Design the forearm housing of a heavy robot arm.
- Datum: elbow axis (y, to the left), x forward, z up.
- Elbow reducer, right: body 256 mm, seat at y = −108, twenty M10 on 280 mm.
- Elbow motor, left: face y = 70, pilot 180 mm, four M12 on 215 mm. Its gear crosses along the axis, through a 62 mm oil seal.
- Wrist, front: face x = 560, centred at z = −55; pilot 190 mm, twenty M8 on 213 mm.
- Rear: plate with three motors, 168 mm apart in height, at x = −172. Their nested shafts run along z = −55, in a 60 × 78 × 10 bearing near x = −105.
- Two stop buffers (M8) at radius 188, y = −138, 18.5° and 60° above forward. They point away from each other, and a peg on the link arm meets one at each end of the swing.
- Also carried: the elbow's (A3) mastering gauge, M8 × 1 at x = 100, y = −32, z = −282, its pin to the right; two hose clamps on M6 pairs, 88 mm apart about x = 262, y = −104, z = 62 and 72 mm apart about x = 160, y = 42, z = 94; a valve plate on the left (three M8) and supplementary loads on top (four M8).
- Load: 2.06 kN at x = 1,330; elbow torque 11 kN·m at peak.
- Oil at the elbow, dust outside. 1,500 a year.

Everything here is lifted by the elbow and shoulder drives, so the housing is aluminium A356. Sand casting round one long core gives a closed tube with room for the shafts.

Ahead of the elbow, the tube's walls are about 12 mm at their thinnest, in the floor near x = 400, where it measures about 227 by 246 mm. Even the full elbow peak would bend it to only 11 kN·m / 500 cm³ = 22 MPa, so strength doesn't set the wall.

The body grows toward the rear to frame the three stacked motors, and a round drum at the elbow gives the reducer's M10 screws 28 mm of thread. A cast bridge inside holds the shaft bearing. One block between the two buffers carries both and backs each of them when the peg strikes.

Seats have lead-ins for seals and bearings. Flats on the rear edges let the casting stand while its plug seats are milled. There is also an 80 mm side hatch.

The model, in CadQuery:

```python
"""Forearm."""

import math
import cadquery as cq

ORIGIN, FORE, AFT, LEFT, RIGHT, UP, DOWN = (0, 0, 0), (1, 0, 0), (-1, 0, 0), (0, 1, 0), (0, -1, 0), (0, 0, 1), (0, 0, -1)
FOREARM_Z = -55
LEAD_IN, LEAD_ANGLE = 0.8, 30  # chamfer at the mouth of a seat with `lead`
COARSE = {3: 0.5, 4: 0.7, 5: 0.8, 6: 1, 8: 1.25, 10: 1.5, 12: 1.75, 16: 2, 20: 2.5, 24: 3}
STOCK = 3  # machining allowance on castings
POINT = 118  # drill point


def facing(at, way, along=None):
    """The plane through `at` that looks toward `way`; its x is the part's x, or y if it looks along x, unless `along` sets it."""
    way = cq.Vector(way).normalized()
    x = cq.Vector(along or (LEFT if abs(way.x) > 0.8 else FORE))
    return cq.Plane(at, x - way * x.dot(way), way)


def spots(at, way, points, along=None):
    return [facing(at, way, along).toWorldCoords(p).toTuple() for p in points]


def polar(r, angle):
    return r * math.cos(math.radians(angle)), r * math.sin(math.radians(angle))


def ring(at, way, d, count):
    return spots(at, way, [polar(d / 2, (180 + 360 * k) / count) for k in range(count)])


def corners(u, v):
    return [(u, v), (-u, v), (-u, -v), (u, -v)]


def moved(point, way, by):
    return (cq.Vector(point) + cq.Vector(way).normalized() * by).toTuple()


def pitched(angle):
    """The direction in the arm's plane that is raised from forward by this angle."""
    x, z = polar(1, angle)
    return x, 0, z


def tangent(angle):
    return *polar(1, angle + 90), 0


def tap_drill(d, depth, pitch=None):
    """Diameter and depth of the hole under a thread."""
    pitch = pitch or COARSE[d]
    return round(d - pitch + 0.01, 1), depth + 3 * pitch


A3_FACE = -168
A3_BUFFER_ANGLES, A3_BUFFER_R, A3_BUFFER_Y = (18.5, 60), 188, -138  # they face the link's peg near its root
ARM_REAR = -172
ARM_FRONT = 560
ARM_R = 115
ARM_ROWS = [(ARM_REAR - STOCK, -88, 88, -328, 208, 11, 11), (0, -78, 104, -282, 136, 4, 5), (150, -74, 115, -236, 92, 2.5, 3), (300, -96, 119, -198, 68, 2.1, 2.2),
            (450, -113, 117, -177, 62, 2.05, 2.05), (ARM_FRONT + STOCK, -ARM_R, ARM_R, FOREARM_Z - ARM_R, FOREARM_Z + ARM_R, 2.05, 2.05)]
ARM_FLATS = (-327, 206)  # flats on the rear edges, on which the casting stands while its plug seats are milled
ARM_ROOM_ROWS = [(ARM_REAR - 30, -58, 48, -300, 180, 6, 6), (-105, -46, 70, -284, 162, 6, 6), (10, -44, 82, -260, 116, 4.5, 4.5), (135, -44, 92, -224, 78, 3, 3),
                 (290, -80, 103, -185, 54, 2.1, 2.2), (450, -99, 102, -163, 48, 2.05, 2.05), (530, -90, 90, -146, 35, 2.05, 2.05), (ARM_FRONT + 30, -88, 88, -143, 33, 2.05, 2.05)]
ELBOW_R, ELBOW_Y, A3_MOTOR_Y, VALVE_BOSSES = 153, -108, 70, [(-15, 104, -168), (60, 104, -168), (285, 109, -130)]
PIN_D = 4
RED3_FLANGE_Z, RED3_FLANGE_T, RED3_CIRCLE, RED3_COUNT, RED3_SCREW, RED3_BODY_D, RED3_LENGTH = 40, 20, 280, 20, 10, 256, 108
RED4_CIRCLE, RED4_COUNT, RED4_SCREW, RED4_BODY_D = 213, 20, 8, 190
MOTOR_PILOT, MOTOR_CIRCLE, MOTOR_SCREW = 180, 215, 12
RING_GRIP = 0.02
CASE_THREAD = {8: 21, 10: 28, 12: 33}  # depth of the threads for the reducers' screws, which go over two diameters into the castings
SEAL_D = 62
BEARING_6812_D = 78
BRIDGE_X = -110
WIDE, NARROW = 88, 72  # pitch of the clamps' screws
ARM_CLAMP, ARM_CLAMP_WAY, TOP_CLAMP, TOP_CLAMP_WAY = (262, -104, 62), tangent(42), (160, 42, 94), (-0.8, 0.6, 0)
HATCH, HATCH_D = (413, 114, FOREARM_Z), 80


def outline(points, plane, radius=0, grow=0):
    """A polygon; a point's third number, or `radius`, rounds its corner. `grow` widens a rounded, convex one all around."""
    sketch = cq.Workplane(plane)
    for i, (a, p, b) in enumerate(zip([points[-1], *points], points, [*points[1:], points[0]])):
        start = corner = cq.Vector(*p[:2])
        r = p[2] if len(p) > 2 else radius
        if r:
            u, v = (cq.Vector(*a[:2]) - corner).normalized(), (cq.Vector(*b[:2]) - corner).normalized()
            half, inward = u.getAngle(v) / 2, (u + v).normalized()
            center = corner + inward * (r / math.sin(half))
            r += grow
            corner = center - inward * (r / math.sin(half))
            start, middle, end = corner + u * (r / math.tan(half)), center - inward * r, corner + v * (r / math.tan(half))
        sketch = sketch.lineTo(start.x, start.y) if i else sketch.moveTo(start.x, start.y)
        if r:
            sketch = sketch.threePointArc((middle.x, middle.y), (end.x, end.y))
    return sketch.close()


def flared(points, plane, radius, height, angle):
    """A rounded prism that widens by `angle` away from the plane."""
    far = cq.Plane(plane.origin + plane.zDir * height, plane.xDir, plane.zDir)
    grow = abs(height) * math.tan(math.radians(angle))
    ends = [outline(points, plane, radius).val(), outline(points, far, radius, grow).val()]
    return cq.Workplane(obj=cq.Solid.makeLoft(ends, True))


def spin(profile, at=ORIGIN, way=UP, seam=None):
    """Revolves a half section (radius, height) about the line through `at`."""
    plane = facing(at, way, seam)
    return outline(profile, cq.Plane(at, plane.xDir, plane.yDir * -1)).revolve(360, (0, 0), (0, 1))


def seat_tool(at, way, d, depth, length=None, r=0, lead=False):
    """What a seat takes away."""
    if length:
        return outline(corners(length / 2, d / 2), facing(at, way), r).extrude(depth)
    if lead:
        low = depth - LEAD_IN / math.tan(math.radians(LEAD_ANGLE))
        mouth = [(d / 2, low), (d / 2 + LEAD_IN, depth)]
    else:
        mouth = [(d / 2, depth)]
    return spin([(0, 0), (d / 2, 0), *mouth, (0, depth)], at, way)


def hole_tool(places, way, d, depth, kind="drill", pitch=None):
    r, cone = d / 2, 1 / math.tan(math.radians(POINT / 2))
    profile = [(0, 0.5), (r, 0.5), (r, -depth)]
    if kind == "tap":
        drill_d, drill_depth = tap_drill(d, depth, pitch)
        profile += [(drill_d / 2, -depth), (drill_d / 2, -drill_depth), (0, -drill_depth - cone * drill_d / 2)]
    else:
        profile += [(0, -depth - (0 if kind == "flat" else cone * r))]
    return cq.Workplane("XY").newObject([spin(profile, p, way).val() for p in places])


def cross_section(x, y0, y1, z0, z1, above, below, mid):
    """A full, rounded outline across X, widest at height mid, with draft both ways from there."""
    y, half, edges = (y0 + y1) / 2, (y1 - y0) / 2, []
    for high, power in ((z1 - mid, above), (z0 - mid, below)):
        lean = min(0.035 * abs(high), 0.6 * half)
        turns = [k * math.pi / 400 for k in range(401)]
        rise = [abs(math.sin(t)) ** (2 / power) if 0 < k < 400 else 0 for k, t in enumerate(turns)]
        fine = [cq.Vector(x, y + (half - lean * r) * math.copysign(abs(math.cos(t)) ** (2 / power), math.cos(t)), mid + high * r) for t, r in zip(turns, rise)]
        run = [0]
        for a, b in zip(fine, fine[1:]):
            run.append(run[-1] + (b - a).Length)
        points = [fine[0]]
        for k in range(1, 12):
            s = run[-1] * k / 12
            i = max(j for j in range(400) if run[j] <= s)
            points.append(fine[i] + (fine[i + 1] - fine[i]) * ((s - run[i]) / (run[i + 1] - run[i])))
        points.append(fine[-1])
        ways = [cq.Vector(0, -lean, way * high).normalized() * (run[-1] / 12) for way in (1, -1)]
        edges.append(cq.Edge.makeSpline(points, ways, parameters=list(range(13)), scale=False))
    return cq.Wire.assembleEdges(edges)


def flowing(rows, count=14):
    """A smooth solid along X through rows (x, y0, y1, z0, z1, fullness above, fullness below, widest height)."""
    steps = [b[0] - a[0] for a, b in zip(rows, rows[1:])]
    rates = [[(v - u) / h for u, v in zip(a, b)] for a, b, h in zip(rows, rows[1:], steps)]
    slopes = [rates[0], *([2 * p * q / (p + q) if p * q > 0 else 0 for p, q in zip(a, b)] for a, b in zip(rates, rates[1:])), rates[-1]]
    wires = []
    for i in range(count):
        s, k = i * sum(steps) / (count - 1), 0
        while k < len(steps) - 1 and s > steps[k]:
            s, k = s - steps[k], k + 1
        t, h = s / steps[k], steps[k]
        row = [(1 + 2 * t) * (1 - t) ** 2 * a + t * (1 - t) ** 2 * h * p + t * t * (3 - 2 * t) * b + t * t * (t - 1) * h * q for a, b, p, q in zip(rows[k], rows[k + 1], slopes[k], slopes[k + 1])]
        wires.append(cross_section(*row))
    return cq.Workplane(obj=cq.Solid.makeLoft(wires))


def forearm_body():
    low, high = ARM_FLATS
    arm = flowing([(*row, FOREARM_Z) for row in ARM_ROWS])
    arm = arm.intersect(cq.Workplane("XY", origin=(0, 0, low)).rect(2000, 2000).extrude(high - low))
    arm = arm.union(spin([(0, ELBOW_Y - STOCK), (ELBOW_R, ELBOW_Y - STOCK), (ELBOW_R + 1, -52), (ELBOW_R + 7, -46, 4), (ELBOW_R + 6, -20, 20), (138, 40, 30), (134, A3_MOTOR_Y + STOCK), (0, A3_MOTOR_Y + STOCK)], way=LEFT, seam=DOWN))
    arm = arm.union(outline([(30, -225), (62, -318, 14), (135, -305, 20), (225, -170)], cq.Plane.named("XZ", (0, -30, 0))).extrude(38))  # lug of the A3 gauge
    block = [(140, -36), (214, -100, 20), (212, -160, 3), (163, -160, 3), (162, ELBOW_Y + 2), (140, ELBOW_Y + 2)]
    start, end = A3_BUFFER_ANGLES
    arm = arm.union(outline(block, cq.Plane(ORIGIN, pitched(start), pitched(start + 90))).revolve(end - start, (0, 0), (0, -1)))  # block between the buffers
    bracket = [(-20, -30), (-84, -30), (-86, 20, 30), (-141, 40, 5), (-140, ARM_CLAMP[2] + STOCK), (-20, ARM_CLAMP[2] + STOCK)]
    arm = arm.union(outline(bracket, cq.Plane.named("YZ", (ARM_CLAMP[0], 0, 0))).extrude(53, both=True))  # bracket of the hose clamp
    pad = [(112, -8), (285, -8), (285, 58), (190, 90), (112, 90)]
    arm = arm.union(flared(pad, cq.Plane.named("XY", (0, 0, TOP_CLAMP[2] + STOCK)), 20, -110, 9))  # pad for supplementary loads
    arm = arm.cut(flared(corners(112, 108), facing((0, A3_MOTOR_Y + STOCK + 1, 0), LEFT), 34, 70, 3))  # bay of the A3 motor
    arm = arm.union(spin([(0, -40), (62, -40), (58, STOCK), (0, STOCK)], HATCH, LEFT))
    for at in VALVE_BOSSES:
        arm = arm.union(spin([(0, -30), (19, -30), (15, 0, 2), (0, 0)], at, LEFT))
    return arm


def forearm_room():
    room = flowing([(*row, FOREARM_Z + 3) for row in ARM_ROOM_ROWS], count=20)
    room = room.cut(outline(corners(13, 52), cq.Plane.named("XZ", (BRIDGE_X + 11, 0, FOREARM_Z)), 6).extrude(80, both=True))  # bridge for the shaft bearing
    room = room.cut(spin([(0, -26), (56, -26), (56, 10), (0, 10)], HATCH, LEFT))
    return room.cut(outline(corners(122, 118), facing((0, 47, 0), LEFT), 44).extrude(70))  # floor of the motor's bay


def spot_faced(at, way, face_d, d, depth, pitch=None, sunk=10):
    return [hole_tool([moved(at, way, sunk)], way, face_d, sunk, "flat"), hole_tool([at], way, d, depth, "tap", pitch)]


def clamp_holes(pitch, at, way, along, depth=13):
    return hole_tool(spots(at, way, [(0, pitch / 2), (0, -pitch / 2)], along), way, 6, depth, "tap")


A3_AT = (0, A3_FACE, 0)
A3_CASE_DEPTH = RED3_FLANGE_Z + RED3_FLANGE_T
A3_CASE_AT = moved(A3_AT, RIGHT, -A3_CASE_DEPTH)
A3_GAUGE = (100, -32, -282)
A3_OIL_PLUGS = [(moved((0, -90, 0), way, 151), way) for way in (UP, DOWN)]
A3_BUFFERS = [(moved((0, A3_BUFFER_Y, 0), pitched(a), A3_BUFFER_R), pitched(a + turn)) for a, turn in zip(A3_BUFFER_ANGLES, (-90, 90))]
FRONT_AT = (ARM_FRONT, 0, FOREARM_Z)
PLATE_AT = (ARM_REAR, 0, FOREARM_Z)
PLATE_SCREWS, PLATE_DOWELS = [*corners(68, 84), *corners(66, 200)], [(72, 32), (-72, -32)]
FOREARM_CUTS = [
    seat_tool(A3_CASE_AT, RIGHT, 320, STOCK + 1),  # A3 case face
    seat_tool(moved(A3_AT, RIGHT, -RED3_LENGTH - 3), RIGHT, RED3_BODY_D, RED3_LENGTH + 3 - A3_CASE_DEPTH, lead=True),  # A3 case bore H7
    hole_tool(ring(A3_CASE_AT, RIGHT, RED3_CIRCLE, RED3_COUNT), RIGHT, RED3_SCREW, CASE_THREAD[RED3_SCREW], "tap"),  # A3 case screws
    seat_tool((0, -48.5, 0), RIGHT, SEAL_D, 8.5, lead=True),  # A3 seal bore H8
    seat_tool((0, -38, 0), RIGHT, 52, 11),  # A3 input way
    seat_tool((0, A3_MOTOR_Y, 0), LEFT, 212, STOCK + 1, length=220, r=30),  # A3 motor face
    seat_tool((0, A3_MOTOR_Y - 4.5, 0), LEFT, MOTOR_PILOT, 4.5, lead=True),  # A3 motor pilot H7
    hole_tool(ring((0, A3_MOTOR_Y, 0), LEFT, MOTOR_CIRCLE, 4), LEFT, MOTOR_SCREW, 19, "tap"),  # motor screws
    seat_tool((0, 42, 0), LEFT, 56, 24),  # A3 shaft way
    seat_tool(HATCH, LEFT, 122, STOCK + 3),  # hatch face
    seat_tool(moved(HATCH, LEFT, -32), LEFT, HATCH_D, 32),  # hatch
    seat_tool(FRONT_AT, FORE, 244, STOCK + 1),  # front face
    seat_tool(moved(FRONT_AT, FORE, -5), FORE, RED4_BODY_D, 5, lead=True),  # wrist pilot H7
    hole_tool(ring(FRONT_AT, FORE, RED4_CIRCLE, RED4_COUNT), FORE, RED4_SCREW, 20, "tap"),  # wrist screws
    seat_tool(PLATE_AT, AFT, 570, STOCK + 1, length=200, r=12),  # rear face
    seat_tool((BRIDGE_X + 10, 0, FOREARM_Z), AFT, BEARING_6812_D - RING_GRIP, 12.5, lead=True),  # shaft bearing N7
    seat_tool((BRIDGE_X + 28, 0, FOREARM_Z), AFT, 72, 18),  # shaft way
    hole_tool(spots(PLATE_AT, AFT, PLATE_SCREWS), AFT, 8, 20, "tap"),  # plate screws
    hole_tool(spots(PLATE_AT, AFT, PLATE_DOWELS), AFT, 6, 10, "ream"),  # plate dowels
    seat_tool(ARM_CLAMP, UP, 104, STOCK + 1, length=114, r=12),  # hose clamp face
    clamp_holes(WIDE, ARM_CLAMP, UP, ARM_CLAMP_WAY),  # hose clamp
    seat_tool(moved(TOP_CLAMP, FORE, 40), UP, 116, 22, length=186, r=12),  # load pad
    clamp_holes(NARROW, TOP_CLAMP, UP, TOP_CLAMP_WAY, 20),  # top clamp
    hole_tool(VALVE_BOSSES, LEFT, 8, 12, "tap"),  # valve plate
    hole_tool([(x, y, TOP_CLAMP[2]) for x in (215, 265) for y in (10, 45)], UP, 8, 14, "tap"),  # supplementary load
    *[hole_tool([at], way, 8, 13, "tap") for at, way in A3_BUFFERS],  # buffers
    *spot_faced(A3_GAUGE, LEFT, 48, 8, 11, 1, sunk=14),  # A3 gauge
    hole_tool([A3_GAUGE], LEFT, PIN_D + 0.5, 38),  # A3 gauge pin
]
for at, way in A3_OIL_PLUGS:  # filler and drain
    FOREARM_CUTS += spot_faced(at, way, 24, 16, 27, 1.5)

arm = forearm_body().cut(forearm_room())
for tool in FOREARM_CUTS:
    arm = arm.cut(tool)

result = arm
```
